- **Job:** in a remote controlled tracked mower, stiffen one 3 mm side plate and carry the pivots of the levers that lift the cutting deck.
- **Datum:** rear pivot axis and the side plate's inner face.
- **Pivots:** at 0 and 286 mm forward, same height. Steel sleeves of 19.92 mm diameter run through to the plate, clamped by M12 bolts.
- **Lever bosses:** their ends turn 26.2 mm from the plate.
- **Ends:** a motor plate 110 mm behind; a cross member's face 337 mm ahead.
- **On top:** an actuator foot, seated 18 mm above the axis and placed by an 8 mm pin, 36 mm forward and 12.7 mm from the plate.
- **Below, same place:** a 7 mm push-in buffer for an 8 mm hole in 2 mm sheet. The deck rises to 32 mm below the axis and should stop about 5 mm short of it.
- **Load:** 2,550 N along the machine, 41 mm above the axis.
- **Surroundings:** rain, clippings.
- **Needed:** 1,200 a year.

The pivots need two supports well apart, in a depth of 26 mm. A 25.4 × 38.1 × 2 mm box tube in S235 gives both: each sleeve passes through two walls and lands on the side plate, so the M12 bolt clamps the sleeve and doesn't crush the tube.

The tube is sawn to 447 mm, which fills the space between motor plate and cross member. The pivot holes are 20 mm, 1 mm above mid-height. That puts the top face 18 mm above the axis for the foot, and leaves the buffer 5 mm from the raised deck.

One 8 mm hole drilled down through both walls serves twice: the welding pin above, the buffer's neck below. All holes are drilled in one jig, which keeps the pivots and the foot in line.

The load acts 42 mm above the tube's middle, so it bends with 107 N m. At the 8 mm hole the section modulus is about 1,700 mm³, which gives 63 MPa even without help from the side plate.

CAD program (build123d, mm):

```python
"""Side rail. x runs forward, z up; y and z start in the tube's middle.
The rear pivot's axis lies at x = 48, z = 1; the side plate's inner face at y = 12.7 on the left side, -12.7 on the right."""

from build123d import *

RAIL_W, RAIL_H, RAIL_WALL = 25.4, 38.1, 2
PIVOT_Z, PIVOT_X = 269, (48, 334)
RAIL_Z, RAIL_X = 268, (-62, 385)
BUSH = (20, 24, 32)
JIG_X, JIG_HOLE = 84, 8  # through the side rail: above, a pin places the actuator's foot for welding; below, it takes the buffer


def box_tube(start, end):
    with BuildPart(mode=Mode.PRIVATE) as tube:
        with BuildSketch(Plane.YZ.offset(start)):
            RectangleRounded(RAIL_W, RAIL_H, 2 * RAIL_WALL)
            RectangleRounded(RAIL_W - 2 * RAIL_WALL, RAIL_H - 2 * RAIL_WALL, RAIL_WALL, mode=Mode.SUBTRACT)
        extrude(amount=end - start)
    return tube.part


with BuildPart() as rail:
    add(box_tube(*RAIL_X))
    with Locations(*[Pos(x, 0, PIVOT_Z - RAIL_Z) * Rot(90, 0, 0) for x in PIVOT_X]):
        Cylinder(BUSH[0] / 2, 2 * RAIL_W, mode=Mode.SUBTRACT)
    with Locations((JIG_X, 0)):
        Cylinder(JIG_HOLE / 2, 2 * RAIL_H, mode=Mode.SUBTRACT)

result = rail.part
```
